A force sensor has to go on a robot's tool face, with a 3.04 mm plate trapped between the face and your part. That plate carries the covers and has a 31.7 hole in its middle.

Work from the tool axis, angles from the dowel, anticlockwise as you look from the robot toward the sensor. The tool face has a 31.5 recess, four M6 threads 13 deep on a 50 circle at 45°, and a 6 mm dowel on the same circle at 0° that stands 8 out of the face, through the plate. The sensor is 66 across with a flat back that must lie fully on your part. Its four M4 screws come from the sensor's side on a 54 circle, the first at 22.5°, and reach 6 beyond its back.

The tool presses with 70 N, 80 beside the axis. Length adds to the wrist's lever, so keep it short. Dry, indoors, 200 a year.

The load is slight: 70 × 0.08 = 5.6 N m, under 100 N on each M6 screw. Threads and screw heads set the thickness. 6 mm gives the M4 screws 1.5 diameters of thread, and it buries the countersunk M6 heads, so the sensor's back lies flat.

I turn it from 6061 bar, drill and tap it on the mill, countersink it in a jig and anodise it. The disc is 66 across to match the sensor. A pilot of 31.46 rises 7 mm: 3 through the trapped plate and 4 into the tool face's recess, so one diameter centres the part on the robot.

The M4 thread at 22.5° lies halfway between the dowel and an M6 hole. The countersinks still leave 1.6 mm of metal beside the M4 threads. The dowel's hole is 6.1, since the pilot centres and the dowel only sets the angle. A 12 mm bore runs through the middle.

The part in CadQuery (millimetres):

```python
"""Tool adapter. z is the tool axis and +x points to the dowel; the tool face lies at z = -100, and the sensor's side looks toward -z."""

import cadquery as cq

TOOL_DROP = 100
PILOT = 0.04
LEAD = 0.5  # lead-in chamfer
TOOL_PCD = 50
TOOL_RECESS = 31.5
FRAME_T = 3.04
ADAPTER_D = 66
ADAPTER_T = 6
SENSOR_PCD = 54
FRAME_Z = -TOOL_DROP - FRAME_T
SENSOR_Z = FRAME_Z - ADAPTER_T
CLEARANCE = {2.5: 2.9, 3: 3.4, 4: 4.5, 5: 5.5, 6: 6.6, 8: 9, 12: 13}
SINK = 2.24  # ISO 10642: head over thread

pilot = TOOL_RECESS - PILOT

# Flange, pilot and centre bore
adapter = (
    cq.Workplane("XY", origin=(0, 0, SENSOR_Z))
    .circle(ADAPTER_D / 2)
    .extrude(ADAPTER_T)
    .edges("%CIRCLE")
    .chamfer(LEAD)
    .faces(">Z")
    .workplane(origin=(0, 0, 0))
    .circle(pilot / 2)
    .extrude(4 - TOOL_DROP - FRAME_Z)
    .faces(">Z")
    .edges()
    .chamfer(LEAD)
    .faces(">Z")
    .workplane(origin=(0, 0, 0))
    .hole(12)
    .edges(cq.selectors.RadiusNthSelector(0))
    .chamfer(1)
)

# Tool screws, countersunk from the sensor's side
adapter = (
    adapter.faces("<Z")
    .workplane(origin=(0, 0, 0))
    .polarArray(TOOL_PCD / 2, 45, 360, 4)
    .cskHole(CLEARANCE[6], SINK * 6, 90)
)

# Tapped holes for the sensor screws
adapter = (
    adapter.faces(">Z")
    .workplane(origin=(0, 0, 0))
    .polarArray(SENSOR_PCD / 2, 22.5, 360, 4)
    .hole(4)
)

# Dowel hole
result = (
    adapter.faces(">Z")
    .workplane(origin=(0, 0, 0))
    .pushPoints([(TOOL_PCD / 2, 0)])
    .hole(6.1)
)
```
